Both ends of a robot's hollow aluminium arm are open after sawing and have to be closed against water jets and dust. That takes two closures per robot, 600 a year.

Take the middle of the arm's back face as datum. The section is 166 mm wide for the first 34 mm of depth, and then tapers evenly to 94 mm at its full depth of 89 mm. The back and side walls are 12 mm thick and can take threads. Near the front, at 85.5 to 87.5 mm of depth, a strip 89 mm wide lies in grooves along the arm. The screws that fix the cable conduit go through it and hold it, but they come later. Until then the closures also have to stop it sliding out.

There is no other load. Liquid sealant goes between the faces. The ends swing close to other links, so keep the closure thin.

A flat closure with no load is a laser-cut job. I use 2.5 mm of 5052-H32 and anodise it. Tumbling first takes off the sharp edges.

The outline follows the arm's section right out to 89 mm of depth, so one plate covers both the hollow and the ends of the strip's grooves. The four outer corners are rounded 2 mm, and the two at the back 1 mm.

Four 4.5 mm holes for M4 screws lie 6 mm from the back face, in the middle of the 12 mm wall, at 25 and 74 mm either side of centre. The front edge has no screws of its own. It relies on the plate's stiffness and the sealant. The plate is symmetrical, so the same piece fits both ends.

The part in CadQuery (millimetres):

```python
"""Arm end plate. The arm's back face lies at y = -67, and depth runs from there toward -y; the side at z = 0 lies on the arm."""

import cadquery as cq

CLEAR = {3: 3.4, 4: 4.5, 5: 5.5, 6: 6.6, 8: 9, 10: 11}
ARM_IN = -67
ARM_KNEE = -101
ARM_OUT = -156
ARM_HALF = 83
ARM_FACE_HALF = 47
ARM_BACK = 12
END_T = 2.5

END_POINTS = [(x, ARM_IN - ARM_BACK / 2) for x in (-74, -25, 25, 74)]

right = [(ARM_FACE_HALF, ARM_OUT), (ARM_HALF, ARM_KNEE), (ARM_HALF, ARM_IN)]
plate = (
    cq.Workplane("XY")
    .polyline(right + [(-x, y) for x, y in right[::-1]])
    .close()
    .extrude(END_T)
    .edges("|Z and (not >Y)")
    .fillet(2)
    .edges("|Z and >Y")
    .fillet(1)
    .faces(">Z")
    .workplane(origin=(0, 0, END_T))
    .pushPoints(END_POINTS)
    .hole(CLEAR[4])
)

result = plate
```
